A trolley's push handle has two legs of 25 mm tube that slide in these holders, one on the outside of each frame rail. From the leg's axis, the rail's flat face is 23 mm away. Two M6 screws come through the rail, 28 mm above and below the holder's middle, and reach 9.7 mm past that face. An M8 knob screws in between them to lock the leg. The leg runs in two plastic liners, pressed in from the ends: 28.08 mm outside, 12 mm long, with a flange 32 mm across. Pushing the handle brings 64 N m to the holder's middle. It must slide easily in dust and rain; 600 are made a year.

The moment has to be carried by two liners, and the further apart they are the less they press. A length of 90 mm puts their middles 78 mm apart, so each takes 64 / 0.078 = 820 N. It also keeps both screws clear of the liners' inner ends.

The section is a ring, 33 mm outside to back the liners' flanges, with a foot 22 mm wide that reaches the rail. Between the rail's face and the 28 mm bore the foot is 9 mm thick at its thinnest, which is enough for M6 and M8 threads cut straight into it. The screws' tips stand 0.7 mm into the bore, where the leg is 1.5 mm away.

This constant section suits an extrusion in 6063-T6. It comes with a 27 mm bore, is sawn, reamed to 28 mm for the press fit, tapped and anodised. The bore is the section's only hollow. No screw goes into the holder's ends, so it has no screw port: a 4 mm one, closed all round, would need a second core in the die only 4 mm thick, which bends or breaks easily.

The part in build123d (millimetres):

```python
"""Handle sleeve."""

from build123d import *

SIDES = (1, -1)  # above and below the middle
UP = (Align.CENTER, Align.CENTER, Align.MIN)
RAIL_X = 164.5
RAIL = (20, 40)
HANDLE_X = 197.5
SLEEVE_L = 90
SLEEVE_D = 33
SLEEVE_BORE = 28
SLEEVE_SCREW = 28
RAIL_OUT = RAIL_X + RAIL[0] / 2


def holes(d, depth, along, *points, sink=0):
    """Holes from these points, countersunk to the diameter sink."""
    with Locations(*[Plane(p, z_dir=along) for p in points]):
        Cylinder(d / 2, depth, align=UP, mode=Mode.SUBTRACT)
        if sink:
            Cone(sink / 2, d / 2, (sink - d) / 2, align=UP, mode=Mode.SUBTRACT)


def sleeve_section(bore=SLEEVE_BORE):
    with BuildSketch() as section:
        Circle(SLEEVE_D / 2)
        Rectangle(HANDLE_X - RAIL_OUT, 22, align=(Align.MAX, Align.CENTER))
        Circle(bore / 2, mode=Mode.SUBTRACT)
    return section.sketch


foot = HANDLE_X - RAIL_OUT
with BuildPart() as sleeve:
    extrude(sleeve_section(), SLEEVE_L / 2, both=True)
    holes(8, foot, (1, 0, 0), (-foot, 0, 0))
    holes(6, foot, (1, 0, 0), *[(-foot, 0, s * SLEEVE_SCREW) for s in SIDES])

result = sleeve.part
```
